Inside the neck of a robot's wrist, a tubular shaft needs two bearings, one of them far forward, close to a mitre gear. Design the piece that holds them. Distances are measured back from the mitre gears' common apex.

- The neck's rear face is at 240. From it a bore of 92 mm goes in 6 mm deep, then one of 80 mm as far as 182. Further forward the neck is hollow, 78 mm wide.
- A reducer covers the rear face, with a recess of 92 mm diameter and 4 mm depth. Only this recess can centre it on the neck.
- Bearings: 35 x 55 x 10, at 66 to 76 and at 232 to 242.
- The shaft between them is 40 mm thick.
- The gear's teeth, 32 mm from the apex, push sideways with up to 3.8 kN. The gear mesh must not shift noticeably.
- Oil all round. 2,000 a year.

The front bearing sits more than 100 mm beyond the bore that can hold anything, so this is a cantilever and stiffness decides it. The gear overhangs the bearing, which therefore takes 3.8 x 205 / 166 = 4.7 kN.

I make the free part 68 mm outside and 48 inside. Over 117 mm it gives way by about 0.015 mm under that load, with 24 MPa of bending stress. Plain C45 is enough, turned and bored. The 68 mm also leaves 5 mm all round for oil in the neck.

At the rear an 80 mm seat, 46 long, slides into the neck with 0.03 mm for retaining compound, and a 92 mm collar sets the depth. The collar stands 3.7 mm out of the neck's face. At 91.94 mm it centres the reducer's recess with 0.06 of play, and it clears the recess's floor by 0.3.

Both bearing seats are 55.03, again for compound. The 48 mm bore between them leaves a shoulder at each, and each bearing goes in from its own end.

CAD program (build123d, mm):

```python
"""Neck sleeve. The apex is the origin and z runs forward, so distances back from it are negative."""

import math
from collections import namedtuple
from itertools import pairwise
from types import SimpleNamespace as Sizes
from build123d import *

PLAY = 0.06
BOND = 0.03
LEAD_IN = 0.5
CIRCLIPS = {15: (14.3, 1, 3.6, 2.2), 20: (19, 1.2, 4, 2.6), 35: (33, 1.5, 5.6, 3.9), 58: (55, 2, 7.3, 5.6)}  # DIN 471: groove, thickness, lug, back
A4_FACE = -240
BIG_MITRE = Sizes(module=3, teeth=24, face=12, bore=35, hub=50, back=66, keys=2)


def outline(points):
    """A face inside points (x, y) or (x, y, corner radius)."""
    way = 1 if sum(a[0] * b[1] - a[1] * b[0] for a, b in pairwise([*points, points[0]])) > 0 else -1
    face = Face(Wire.make_polygon([p[:2] for p in points[::way]]))
    for x, y, radius in (p for p in points if len(p) > 2):
        face = face.fillet_2d(radius, [min(face.vertices(), key=lambda v: math.dist((v.X, v.Y), (x, y)))])
    return face


def spin(profile, place=Location(), mode=Mode.ADD):
    """Revolves (r, z) points about the z axis of a place."""
    revolve(place * (Plane.XZ * outline(profile)), Axis(place), mode=mode)


Turned = namedtuple("Turned", "start outside inside ramps", defaults=[(), ()])


def lead_in(d, z, ramps):
    return next((ramp[2:] for ramp in ramps if abs(ramp[0] - d) < 1 and ramp[1] == z), (LEAD_IN, LEAD_IN))


def contour(start, steps, way, ramps=()):
    """The (r, z) points of a turned outside (way 1) or bore (way -1), with a lead-in on each edge that stands out, but not at a circlip."""
    points, beyond, floors = [], 0 if way > 0 else math.inf, [row[0] for row in CIRCLIPS.values()]
    sizes, starts = [beyond, *(d for d, _ in steps), beyond], [start, *(z for _, z in steps)]
    for k, (d, end) in enumerate(steps):
        for z, other, inward in ((starts[k], sizes[k], 1), (end, sizes[k + 2], -1)):
            deep, long = lead_in(d, z, ramps)
            stands_out = d > 0 and way * (d - other) > 2.5 * LEAD_IN and other not in floors
            points += [(d / 2 - way * deep, z), (d / 2, z + inward * long)][::inward] if stands_out else [(d / 2, z)]
    return points


def turn(shape):
    bore = shape.inside or [(0, shape.outside[-1][1])]
    spin(contour(shape.start, shape.outside, 1, shape.ramps) + contour(shape.start, bore, -1, shape.ramps)[::-1])


SLEEVE_BEARINGS = (A4_FACE - 2, -BIG_MITRE.back - 10)
SLEEVE = Turned(A4_FACE - 3.7, [(92 - PLAY, A4_FACE + 6), (80 - BOND, A4_FACE + 52), (68, -BIG_MITRE.back)],
                [(55 + BOND, SLEEVE_BEARINGS[0] + 10), (48, SLEEVE_BEARINGS[1]), (55 + BOND, -BIG_MITRE.back)])

with BuildPart() as sleeve:
    turn(SLEEVE)

result = sleeve.part
```
